This post forms the upper rear corner of a welded side frame on a pallet magazine. It stands on a horizontal tube 80 mm wide, flush with that tube's rear end. Heights are from the tube's top.

- A cap closes the post at 877 mm.
- A rail 80 mm wide and 60 mm high butts against its front face, level with its top.
- Plates 60 mm wide for two cross ties are welded to its inner face, from 50 to 190 mm and from 737 to 877 mm.
- A link from the lift column joins its rear face at 223 mm. It brings 4.2 kN fore and aft, and 5 kN upright at 125 mm inward of the post's axis and 120 mm behind it.
- A gusset under the link is welded to the post's inner rear corner, from 86 to 216 mm, and carries the link's load into both walls.

It stands in a dry hall and is coated with the frame. Quantity: 80 a year.

The link loads the post in two directions, so I choose a square hollow section. An 80 x 80 mm tube matches the tube below and the rail in front, and gives the 60 mm tie plates a flat face with room for welds.

With a 4 mm wall its section modulus is about 27.8 cm³. Treated as a cantilever from the lower tube, the fore-and-aft force gives 4,200 x 223 / 27,800 = 34 MPa. The offset upright force gives 5,000 x 125 / 27,800 = 22 MPa sideways and 5,000 x 120 / 27,800 = 22 MPa fore and aft. With 4 MPa of direct load the total is about 82 MPa, just over a third of S235's yield.

The tube is sawn square to 877 mm, and needs no other shaping. Both ends are welded shut, so a 5 mm vent is drilled in one wall, 90 mm from the lower end. It is powder coated after welding.

The part in build123d (millimetres):

```python
"""Upper post. The origin is at mid-length, so the lower tube's top lies at z = -438.5."""

from build123d import *

Y = Vector(0, 1, 0)
Z = Vector(0, 0, 1)
CAP_T = 3.04
VENT_D = 5
VENT_FROM_END = 90
BAR_TUBE = (80, 60, 3)
FRAME_TOP = 2330
MID_RAIL_Z = 1420
UPPER_TUBE = (80, 80, 4)
UPPER_POST_Z = (MID_RAIL_Z + BAR_TUBE[1] / 2, FRAME_TOP - CAP_T)


def length(ends):
    return ends[1] - ends[0]


def box_section(section, plane):
    """Cold-formed hollow section, its corners twice the wall."""
    w, h, wall = section
    with BuildSketch(plane) as sketch:
        RectangleRounded(w, h, 2 * wall)
        RectangleRounded(w - 2 * wall, h - 2 * wall, wall, mode=Mode.SUBTRACT)
    return sketch.sketch


def bosses(points, way, d, depth, mode=Mode.ADD):
    with Locations(*[Plane(origin=point, z_dir=way).location for point in points]):
        Cylinder(d / 2, depth, align=(Align.CENTER, Align.CENTER, Align.MIN), mode=mode)


def holes(points, way, d, depth):
    bosses(points, way, d, depth, Mode.SUBTRACT)


def closed_tube(section, plane, long):
    """A length that is welded shut, with its vent underneath, or in the +y wall of a post."""
    side = Y if plane == Plane.XY else -Z
    extrude(box_section(section, plane), long / 2, both=True)
    holes([side * (section[1] / 2) - plane.z_dir * (long / 2 - VENT_FROM_END)], -side, VENT_D, section[2])


section = UPPER_TUBE
plane = Plane.XY
long = length(UPPER_POST_Z)

with BuildPart() as tube:
    closed_tube(section, plane, long)

result = tube.part
```
